- One of four springy supports under a mower's floating outer shell. They carry it, let it shift when it is bumped and bring it back.
- 24,000 a year.
- Datum: flat lid surface, z up, post axis at the origin.
- Above: a ball stud fixed in the shell, 10 mm ball centred at z = 20, on a 6 mm neck. Its hexagon starts at z = 26. The shell must snap on and pull off by hand.
- Below: two round collars on the lid, 6 mm across and 2.6 mm high, at y = ±19, each with a screw and a 12 mm washer on top.
- Motion of the ball: 10 mm one way, 5 mm the other, along y.
- Load: about 5 N down each; the four together should yield at about 30 N sideways.
- Outdoors under the shell, 0 to 55 °C.

A rubber column does the work of spring and joint in one piece. EPDM stands weather and stays springy in the cold.

The foot is a hollow cup, 25 mm across with a 2.2 mm wall, open below. The thin wall bends sideways while the round shape still carries the shell's weight. Whether four of them yield at 30 N is to be tested; wall and hardness are there to tune it.

The top is a socket for the 10 mm ball. Its mouth is 8.2 mm wide, so the rubber grips the ball by 0.9 mm all round yet leaves the 6 mm neck room to tilt. A flare at the mouth leads the ball in. The post ends at z = 24.5, 1.5 mm below the hexagon.

Two ears, 3 mm thick, fit over the 2.6 mm collars. The washers squeeze them by 0.4 mm and then seat on the collars, so the screws don't work loose on rubber. The piece is pressed upright and stripped off its core.

CAD program (FreeCAD, mm):

```python
"""Shell post. A rubber column that bends when the shell is bumped; its top snaps over a ball stud."""

import FreeCAD as App
import Part
from FreeCAD import Vector

SIDES = (1, -1)
POST_COLLAR = (6, 2.6)  # the ears' screws seat on these and not on the rubber
POST_EARS = 19
BALL_Z = 199.5
BALL_D = 10
LID_WALL = 3.5
RIM_Z = 176
LID_TOP = RIM_Z + LID_WALL


def turned(points):
    """A section (radius, z), revolved about z."""
    section = [Vector(r, 0, z) for r, z in points]
    face = Part.Face(Part.makePolygon(section + section[:1]))
    return face.revolve(Vector(0, 0, 0), Vector(0, 0, 1), 360)


ball = BALL_Z - LID_TOP
post = turned([(0, 0), (12.5, 0), (12, ball - 9.5), (8.6, ball - 5), (8.2, ball + 3.5), (7.4, ball + 4.5), (0, ball + 4.5)])

length = 2 * POST_EARS + 12
ears = Part.makeBox(12, length, 3, Vector(-6, -length / 2, 0))
ears = ears.makeFillet(5.8, [e for e in ears.Edges if abs(e.CenterOfMass.z - 1.5) < 0.01])
post = post.fuse(ears).removeSplitter()

post = post.cut(turned([(0, 0), (10.3, 0), (9.8, ball - 10.5), (6.8, ball - 7.2), (0, ball - 7.2)]))
post = post.cut(Part.makeSphere(BALL_D / 2, Vector(0, 0, ball)))
post = post.cut(turned([(0, ball), (4.1, ball), (4.1, ball + 3.3), (5.3, ball + 4.5), (0, ball + 4.5)]))
for s in SIDES:
    post = post.cut(Part.makeCylinder((POST_COLLAR[0] + 0.2) / 2, 3, Vector(0, s * POST_EARS, 0)))

result = post.removeSplitter()
Part.show(result)
```
